This is the cylinder tube for the air side of a spindle's tool release. Shop air at up to 6 bar pushes a piston with a rubber seal and a guide ring through a 120 mm bore. The usual stroke is 23.5 mm each way, and we ask for 500,000 cycles.

Two end plates clamp the tube, their faces 185 mm apart. Each has a 119.92 mm spigot reaching 8 mm into the bore, with an O-ring that lies from 2.7 to 6 mm inside the tube's end and stands 121.1 mm across before fitting. The plates must seal without further parts.

Four 8 mm tie rods run alongside, 56 mm to each side of the axis and 56 mm above and below it. The whole machine head has a mass limit, so keep this light. Shop air can be damp, and coolant may splash the outside. We need 300 a year.

At 6 bar a 3.5 mm wall is stressed to only 0.6 x 60 / 3.5 = 10 MPa, so strength does not call for steel. An aluminium tube, 127 mm outside, weighs about 0.7 kg where the same tube in steel would weigh 2 kg. It also stays more than 11 mm clear of the tie rods.

Wear is the harder demand. Over 500,000 cycles the seal slides 500,000 x 2 x 23.5 mm = 23.5 km, which would score bare aluminium. The bore is therefore honed and the tube hard anodised, 25 µm thick; this also protects it from damp air and coolant.

The tube is turned to 185 mm with square ends, which the plates clamp. At each end the bore widens to 121.6 mm over 2 mm, so that O-rings 121.1 mm across slide in uncut. The widening ends before the rings' place at 2.7 mm, so they seal on the full bore. Nothing else interrupts the tube.

CAD program (build123d, mm):

```python
"""Air barrel."""

from math import dist
from build123d import *

AIR_D = 127
AIR_L = 185
AIR_BORE = 120


class Round:
    """A turned shape. outside, inside: corners (diameter, z, chamfer) from front to rear; grooves (outside) and
    recesses (inside): (root diameter, z, width); male, female: threads (diameter, pitch, from, to)."""

    def __init__(self, outside, inside=(), grooves=(), recesses=(), male=(), female=()):
        self.outside, self.inside = self.chamfered(outside, -1), self.chamfered(inside, 1)
        self.grooves, self.recesses, self.male, self.female = grooves, recesses, male, female
        self.front, self.rear = outside[0][1], outside[-1][1]

    @staticmethod
    def chamfered(corners, side):
        points = [(c[0] / 2, c[1]) for c in corners]
        ends = [(r + side, z) for r, z in points[:1] + points[-1:]]
        out = []
        for corner, before, here, after in zip(corners, ends[:1] + points, points, points[1:] + ends[1:]):
            for to in (before, after) if corner[2:] else ():
                part = corner[2] / dist(here, to)
                out.append((2 * (here[0] + (to[0] - here[0]) * part), here[1] + (to[1] - here[1]) * part))
            out += [] if corner[2:] else [corner]
        return out

    def solid(self):
        inside = self.inside or [(0, self.front), (0, self.rear)]
        with BuildPart() as piece:
            with BuildSketch(Plane.XZ):
                Polygon(*[(d / 2, z) for d, z in self.outside + inside[::-1]], align=None)
                for side, slots in ((Align.MIN, self.grooves), (Align.MAX, self.recesses)):
                    for d, z, width in slots:
                        with Locations((d / 2, z)):
                            Rectangle(10, width, align=(side, Align.MIN), mode=Mode.SUBTRACT)
            revolve(axis=Axis.Z)
        return piece.part

    def threads(self):
        return [{"male": male, "d": d, "pitch": pitch, "from": [0, 0, a], "to": [0, 0, b]}
                for male, found in ((True, self.male), (False, self.female)) for d, pitch, a, b in found]


def drill(*patterns):
    """Cuts the holes into the part that is being built."""
    for holes in patterns:
        with Locations(*holes.seats()):
            if holes.kind == "sink":
                Cone(0, holes.d / 2, holes.depth, align=BELOW, mode=Mode.SUBTRACT)
            else:
                Cylinder(holes.d / 2, holes.depth, align=BELOW, mode=Mode.SUBTRACT)
            if holes.kind == "tap":
                Cylinder(round(holes.d - holes.pitch + 0.01, 1) / 2, holes.core, align=BELOW, mode=Mode.SUBTRACT)


BELOW = (Align.CENTER, Align.CENTER, Align.MAX)


def plain(shape, *holes):
    with BuildPart() as piece:
        add(shape.solid())
        drill(*holes)
    return piece.part


AIR_BARREL = Round([(AIR_D, 0), (AIR_D, AIR_L)], [(AIR_BORE + 1.6, 0), (AIR_BORE, 2), (AIR_BORE, AIR_L - 2), (AIR_BORE + 1.6, AIR_L)])

result = plain(AIR_BARREL)
```
